- Purpose: gives an M6 grease nipple enough thread on a thin guard tube.
- Datum: the tube's outer surface at the hole's axis, positive outward.
- Tube: steel, 104 mm outside, 2.25 mm wall at this place, with a 10.2 mm radial hole. This part is welded into it.
- Under the tube lies a shaft seat of 99.6 mm, pressed in afterwards; nothing may touch it.
- Nipple: 5.5 mm of thread, 7 mm hexagon.
- Grease passes through at hand-gun pressure.
- The tube turns at 2,500 rpm, so keep it low.
- 50,000 a year.

A 2.25 mm wall holds little more than two turns of M6, so the boss adds length: 4 mm above the tube and a 2 mm spigot in the hole, 6 mm in all for 5.5 mm of nipple thread. The spigot ends 50 mm from the tube's axis, 0.2 mm short of the shaft's seat.

It is cold headed and pierced from C10C, a soft steel that heads and welds well, and the shape has no undercut. The spigot is 10 mm, an easy fit that locates the boss for welding. The 14 mm head gives the weld a shoulder to run round, and its top edge is chamfered by 1 mm, which leaves a 12 mm flat for the nipple's hexagon. The thread is tapped after welding, so the heat can't distort it.

The model, in FreeCAD:

```python
"""Nipple boss."""

import FreeCAD as App
import Part
from FreeCAD import Vector

NIPPLE_D = 6
BOSS_D = 14
BOSS_H = 4
BOSS_EDGE = 1
BOSS_SPIGOT_D = 10
BOSS_SPIGOT = 2

profile = Part.makePolygon([
    Vector(NIPPLE_D / 2, 0, -BOSS_SPIGOT),
    Vector(BOSS_SPIGOT_D / 2, 0, -BOSS_SPIGOT),
    Vector(BOSS_SPIGOT_D / 2, 0, 0),
    Vector(BOSS_D / 2, 0, 0),
    Vector(BOSS_D / 2, 0, BOSS_H - BOSS_EDGE),
    Vector(BOSS_D / 2 - BOSS_EDGE, 0, BOSS_H),
    Vector(NIPPLE_D / 2, 0, BOSS_H),
    Vector(NIPPLE_D / 2, 0, -BOSS_SPIGOT),
])

result = Part.Face(profile).revolve(Vector(0, 0, 0), Vector(0, 0, 1), 360)
Part.show(result)
```
